This clear cover closes the cockpit of a small foam research glider and lets the crew see the battery plug and instruments; 2,000 are needed a year. With x aft from the spinner's tip and z up from the floor, its edge meets the fuselage flush along a sill through (80, 97), (125, 80), (219, 80), (308, 88) and (375, 148) mm, where the body's half width is about 38, 48 and 49 mm at the three middle points, and the body is widest below this line everywhere. It goes over a foam rim, must clear battery leads that arch to z 107 at x 264, 29 mm off centre, and sees sun, handling and air at 30 m/s.

The cover has to be clear, stiff enough to handle and flush with the body, so I carry the fuselage's own oval sections up over the cockpit. That clears the battery leads by over 10 mm.

SAN is clear, and injection moulding gives polished faces on both sides with a finished edge. A formed sheet would have to be trimmed along this curved sill 2,000 times a year. Because the sill lies above the body's widest line, the sides lean inward all the way up and the mould opens straight, without slides.

The wall is 1.2 mm across the sides and at the crown. The foam rim glued inside stiffens the edge, so the cover has no ribs or flanges to spoil the view.

The model, in build123d:

```python
"""Canopy glazing."""

import math
from functools import cache
from build123d import *

FUSELAGE = [
    (48, 28, 26, 82, 54, 2, 2), (75, 35, 19, 95, 56, 2, 2.1), (120, 41, 12, 109, 60, 2, 2.2), (180, 46, 6, 124, 65, 2, 2.3),
    (250, 50, 2, 140, 70, 2, 2.4), (310, 50, 1.4, 148, 73, 2, 2.4), (380, 48, 4, 148, 74, 2.1, 2.4), (450, 46, 8, 141, 73, 2.2, 2.3),
    (530, 43, 10, 130, 70, 2.3, 2.3), (610, 38, 10, 119, 66, 2.3, 2.3), (700, 32, 10, 108, 60, 2.4, 2.4), (850, 25, 9, 93, 51, 2.6, 2.6),
    (1000, 20, 6, 79, 45, 3.2, 3), (1100, 17, 3, 71, 40, 3.2, 3), (1150, 14, 1, 67, 37, 3.2, 3), (1197.5, 8, 0, 64, 35, 3.2, 3)]
NOSE_X, STERN_X = FUSELAGE[0][0], FUSELAGE[-1][0]
SILL = [(70, 104), (80, 97), (88, 92), (105, 85), (125, 80), (167, 78), (219, 80), (274, 83), (308, 88), (324, 98), (336, 110), (362, 138), (376, 149), (392, 158)]
GLAZING_T = 1.2


def between(rows, at):
    """The row at a station, on curves that pass through the given rows and never overshoot them."""
    k = max(i for i in range(len(rows) - 1) if i == 0 or rows[i][0] <= at)

    def slope(i):
        rates = [[(b - a) / (rows[j + 1][0] - rows[j][0]) for a, b in zip(rows[j], rows[j + 1])] for j in (max(i - 1, 0), min(i, len(rows) - 2))]
        return [2 * p * q / (p + q) if p * q > 0 else 0 for p, q in zip(*rates)]

    h = rows[k + 1][0] - rows[k][0]
    t = (at - rows[k][0]) / h
    return [(1 + 2 * t) * (1 - t) ** 2 * a + t * (1 - t) ** 2 * h * p + t * t * (3 - 2 * t) * b + t * t * (t - 1) * h * q
            for a, b, p, q in zip(rows[k], rows[k + 1], slope(k), slope(k + 1))]


def oval(x, half, low, high, mid, above, below):
    """A section across X; a fullness of 2 is an ellipse, 4 nearly square."""
    points = []
    for turn in (math.pi * (1 + i / 12) for i in range(24)):
        c, s = math.cos(turn), math.sin(turn)
        height, full = (high - mid, above) if s > 0 else (mid - low, below)
        r = (abs(c) ** full + abs(s) ** full) ** (-1 / full)
        points.append((x, half * r * c, mid + height * r * s))
    return Wire([Edge.make_spline(points, periodic=True, parameters=list(range(25)))])


@cache
def hull(wall=0, start=NOSE_X, end=STERN_X):
    """The fuselage's skin, or what lies one wall inside it; a wall that varies is given as rows (x, wall)."""
    count = round((end - start) / 30)
    rows = [between(FUSELAGE, start + (end - start) * k / count) for k in range(count + 1)]
    walls = [between(wall, row[0])[1] if isinstance(wall, tuple) else wall for row in rows]
    return Solid.make_loft([oval(x, half - w, belly + w, back - w, *rest) for w, (x, half, belly, back, *rest) in zip(walls, rows)])


def across(outline, y0, y1):
    """A side view (x, z), as corners or a sketch, drawn out from y0 to y1."""
    face = Face(Wire.make_polygon(outline)) if isinstance(outline, list) else outline.face()
    return Solid.extrude(Plane.XZ.offset(-y0) * face, (0, y1 - y0, 0))


def over(line, z):
    """All that lies between a smooth line of the side view and the height z."""
    with BuildSketch() as side:
        with BuildLine():
            Spline(*line)
            Polyline(line[-1], (line[-1][0], z), (line[0][0], z), line[0])
        make_face()
    return across(side.sketch, -80, 80)


def canopy_outside():
    return hull(0, 60, 400)


def canopy_inside():
    return hull(GLAZING_T, 56, 404)


with BuildPart() as glazing:
    add(canopy_outside())
    add(over(SILL, 200), mode=Mode.INTERSECT)
    add(canopy_inside(), mode=Mode.SUBTRACT)

result = glazing.part
```
